Design the wall between reducer and motor in a robot wrist joint. It keeps the reducer's grease in and carries the motor shaft's front bearing.

Measure from the housing's step on which it seats, in a Ø70 H6 bore. The reducer clamps it from the front: eight M3 × 25 screws on Ø64, the first at 22.5°, pass 16.5 mm of reducer and need at least 5 mm of thread in the housing. A 3 mm dowel passes at 180° on the same circle. An O-ring in the reducer's rear face, about Ø54, must seal on this wall.

The bearing is 20 × 27 × 4, its front face 2 mm ahead of the step. It takes up to 100 N of thrust either way at 4,000 rpm. A 22 × 28 × 4 lip seal runs on the shaft ahead of it. Room in front is Ø34.8, up to a shaft flange 9.5 mm ahead. Behind, windings start at 1 mm outside Ø33.8, and the Ø30 rotor at 5 mm. Yearly need: 1,800.

The shaft must run true in the reducer, so bearing seat and outside diameter have to be concentric. A turned piece in 6061-T6 does that. Its outside is Ø70 h6, which leaves 0 to 0.019 mm of radial play in the housing; the model is drawn with 0.003 mm.

The plate is 3 mm thick, which leaves the screws 25 − 16.5 − 3 = 5.5 mm of thread. Its flat front face closes the O-ring's groove. A Ø32.6 hub in front holds the seal, and a Ø31.6 hub behind holds the bearing. The front hub ends 7.7 mm ahead of the step and the rear one 4.1 mm behind it, clear of shaft flange and rotor.

A 1.2 mm lip with a Ø24 bore separates seal from bearing and takes thrust forward. A snap ring in a Ø27.6 groove takes it rearward. The 1 mm land behind the groove sees 100 / (π × 27.6 × 1) = 1.2 MPa in shear.

Eight Ø3.4 holes pass the screws, and one of Ø3.2 clears the dowel.

The model, in build123d:

```python
"""Small motor flange. The housing's step is at z = -16.5, and the front, toward the reducer, is -z."""

from types import SimpleNamespace
from build123d import *

CLOSE = 0.003  # the pilots that centre the wave generator in its reducer
PRESS = 0.005  # bearing seats
LEAD = 0.5  # lead-in chamfer
EDGE = 0.3  # broken edge
MODULE = dict(
    name=("Large", "Small"),
    # housing
    r=(58.5, 38.5), waist_r=(57.7, 37.9), end=(60, 44), top=(78, 60),
    wave_low=(-56, -40), wave_high=(-31, -24),  # the step that runs round the barrel
    foot=(4.5, 0), band_seam=(0, 5),  # a large barrel ends in a raised rim; a small band has a seam
    rim=(43, 29), rim_slope=(16, 15),
    neck=(68.5, 47.5), neck_r=(57.5, 37.5), blend=(6, 4),
    # the socket in a neck, whose bore centres the next module's output flange and whose face carries the flange's shoulder
    ring=(11, 10), ring_r=(54, 35), socket_r=(45, 28), socket_floor=(-6, -6), throat_r=(42, 25.5), shoulder=(4.5, 3.5), shoulder_r=(53.5, 34.3),
    # its slanting screws, its two dowels, and the index screw
    joint_screw=((4, 16), (3, 12)), joint_screws=(12, 8), joint_slant=(12, 15), joint_z=(5, 4), joint_sink=(5.3, 4.3), joint_relief=(5, 3.5),
    joint_dowel=((5, 12), (3, 8)), joint_dowel_r=(49.5, 31.5), joint_dowels=((45, 225), (22.5, 202.5)), dowel_proud=(4, 3), index_screw=((3, 20), (3, 12)),
    # bores and pockets of the housing
    bore_r=(55, 35), bulkhead=(-21, -16.5), plate_seat=(20, 11), plate_dowel_at=(127, 71), stock=(1.5, 1.2),
    pocket_r=(46.5, 28.5), pocket_floor=(-5, -4), pockets=((90, 180, 270), (120, 240)), pocket_span=(60, 80), channel=(30, 26), neck_room_r=(50, 30),
    # hat-type strain wave reducer with crossed roller bearing, and the mean and peak torque that it allows
    gear_size=(25, 14), rated=(140, 14), peak=(204, 36), speed=(223, 237),
    brim=(3, 2.4), gear_back=(-25, -19.5), bearing_face=(-49, -36), gear_face=(-59, -43), race_r=(45, 28),
    spline_r=(42.5, 27), teeth_r=(31.3, 18), spline_pilot_r=(33.5, 19), cam=((-56, -48), (-40, -34)), cam_bore_r=(13, 7), cam_pilot_r=(15.5, 7.8),
    gear_circle_r=(51, 32), gear_screw=((4, 35), (3, 25)), gear_screws=(12, 8),
    out_circle_r=(38.5, 22), out_screw=((4, 25), (3, 20)), out_seat=(-67, -49), out_web=(-71, -53),
    cam_circle_r=(18.5, 10.2), cam_screw=((3, 12), (2, 10)), cam_screws=(6, 4), o_ring=((88, 1.5), (52, 1)), out_seal=((30, 37, 4), (16, 22, 3)),
    # frameless motor
    stator_r=(42.5, 25), rotor_r=(26, 15), air_gap=(0.6, 0.4), stack=((-13, 13), (-11.5, 4.5)), winding=(4.5, 4),
    watts=(880, 130), torque=(2.1, 0.31), amps=(15, 2.4),
    # motor shaft, its seal and bearings (number, bore, outside, width)
    shaft_bore_r=(12, 7), shaft_flange_r=(22, 12.5), shaft_flange=(10, 8), seal=((38, 48, 4), (22, 28, 4)),
    front_bearing=((6807, 35, 47, 7), (6704, 20, 27, 4)), front_z=(-24, -18.5), front_hub_r=(27.5, 16.3),
    snap_ring=((48.2, 2.3, 1.5), (27.6, 1.75, 1)),  # its groove's diameter, its width and thickness
    rear_bearing=((6806, 30, 42, 7), (6803, 17, 26, 5)), rear_z=(15, 6.5),
    # spring-applied brake
    brake_r=(36, 24), brake=((25, 41), (14, 27)), brake_torque=(2, 0.4), flats=(28.6, 16.2), hub=(8, 6),
    brake_circle_r=(32, 21.3), brake_screw=((3, 30), (2, 25)), lever_at=(180, 210), lever_r=(47, 31), lever_width=(8, 5),
    # encoders and cable tube
    code_ring_r=(23.5, 16), code_seat_r=(14, 8), set_screws=((165, 255), (135, 225)), heads=((90, 270), (120, 240)),
    tube_r=(11, 6.5), tube_bore_r=(10, 6), tube_bearing=((6705, 25, 32, 4), (6702, 15, 21, 4)), tube_hub_r=(25, 18), tube_circle_r=(21.5, 14.5),
    # the three wires in the tube (48 V, 0 V, bus), the circle that they lie on, the coil that gives them slack, and their tie in the next module
    wires=((2.4, 2.4, 2.4), (1.6, 1.6, 1.7)), lane_r=(4.2, 2.6), coil_r=(4.2, 2.2), tie_r=(50, 31.3), tie_at=(-9, -3),
    # drive board on its pillars
    pillar=(4, 3), pillar_af=(7, 5), board_z=(59, 45), board_r=(54.2, 34), cap_pillar=(11, 8),
    # cap
    cap_circle_r=(49, 30), cap_screws=((45, 135, 225, 315), (60, 180, 300)), cap_edge=(7, 3), cap_top=(3.6, 2.5),
    well_r=(4.75, 3.3), well=(4, 3), bead=(2, 1.8), bead_height=(6.5, 5.5), lap=(1.8, 1.5),
)
LARGE, SMALL = (SimpleNamespace(**{key: pair[k] for key, pair in MODULE.items()}) for k in (0, 1))
DOWEL_HOLE = 3.2
GEAR_DOWEL_AT = 180
SMALL.sockets = {"tube power": ("Trunk", 25, -17.3, 0), "tube bus": ("Bus", 330, -18, -2.2), "neck power": ("Trunk", 15, 13.5, -13.4), "neck bus": ("Bus", 0, 22, 2.5),
                 "motor": ("Motor", 0, 19, 12.5), "winding": ("Thermistor", 15, 16.9, -24.7), "brake": ("Brake", 120, 25.5, -9),
                 "motor encoder": ("Encoder", 120, 25.5, 0), "output encoder": ("Encoder", 240, 25.5, 3)}
CLEAR = {2: 2.4, 3: 3.4, 4: 4.5}
DOWN = (Align.CENTER, Align.CENTER, Align.MAX)


def evenly(count, first=0):
    return [first + k * 360 / count for k in range(count)]


def around(r, z, angles):
    """Places on a circle, with z up."""
    return [Rot(0, 0, a) * Pos(r, 0, z) for a in angles]


def gear_angles(s):
    return evenly(s.gear_screws, 180 / s.gear_screws)


def half_section(points):
    """The sketch of a round piece from (r, z) corners; a third number chamfers that corner, or rounds it if negative."""
    with BuildSketch(Plane.XZ) as section:
        Polygon(*[p[:2] for p in points], align=None)
        for r, z, size in (p for p in points if len(p) == 3):
            corner = section.vertices().sort_by_distance((r, z, 0))[0]
            chamfer(corner, size) if size > 0 else fillet(corner, -size)
    return section.sketch


def turned(points):
    with BuildPart() as piece:
        revolve(half_section(points), Axis.Z)
    return piece.part


def ring(inner, outer, low, high):
    return turned([(inner, low), (outer, low), (outer, high), (inner, high)])


def cut(cutter, places):
    with Locations(*places):
        add(cutter, mode=Mode.SUBTRACT)


def through(d, depth, places):
    with Locations(*places):
        Cylinder(d / 2, depth, align=DOWN, mode=Mode.SUBTRACT)


def radii(bearing):
    """Bore, inner ring's shoulder, outer ring's shoulder and outside of a ball bearing, as radii."""
    _, bore, outside, _ = bearing
    return bore / 2, bore / 2 + 0.15 * (outside - bore), outside / 2 - 1.5, outside / 2


def seal_z(s):
    return s.front_z - 1.2 - s.seal[2]


def snap_groove(s):
    """Radius, lower edge and width of the groove behind the front bearing."""
    return s.snap_ring[0] / 2, s.front_z + s.front_bearing[3], s.snap_ring[2] + 0.1


def hub_top(s):
    return sum(snap_groove(s)[1:]) + s.snap_ring[2]


def motor_flange_section(s):
    """Closes the reducer's grease room, and carries the shaft's seal and front bearing."""
    _, _, lip, seat = radii(s.front_bearing)
    nose, back, seal = seal_z(s) - LEAD, hub_top(s), s.seal[1] / 2
    return [(seal, nose, LEAD), (s.front_hub_r, nose, EDGE), (s.front_hub_r, s.gear_back), (s.bore_r - CLOSE, s.gear_back, EDGE), (s.bore_r - CLOSE, s.bulkhead, LEAD),
            (seat + 2.3, s.bulkhead), (seat + 2.3, back, EDGE), (seat - PRESS, back, EDGE), (seat - PRESS, s.front_z), (lip, s.front_z), (lip, s.front_z - 1.2), (seal, s.front_z - 1.2)]


s = SMALL

r, low, width = snap_groove(s)
with BuildPart() as piece:
    revolve(half_section(motor_flange_section(s)), Axis.Z)
    cut(ring(0, r, low, low + width), [Location()])
    through(CLEAR[s.gear_screw[0]], s.bulkhead - s.gear_back, around(s.gear_circle_r, s.bulkhead, gear_angles(s)))
    through(DOWEL_HOLE, s.bulkhead - s.gear_back, around(s.gear_circle_r, s.bulkhead, [GEAR_DOWEL_AT]))

result = piece.part
```
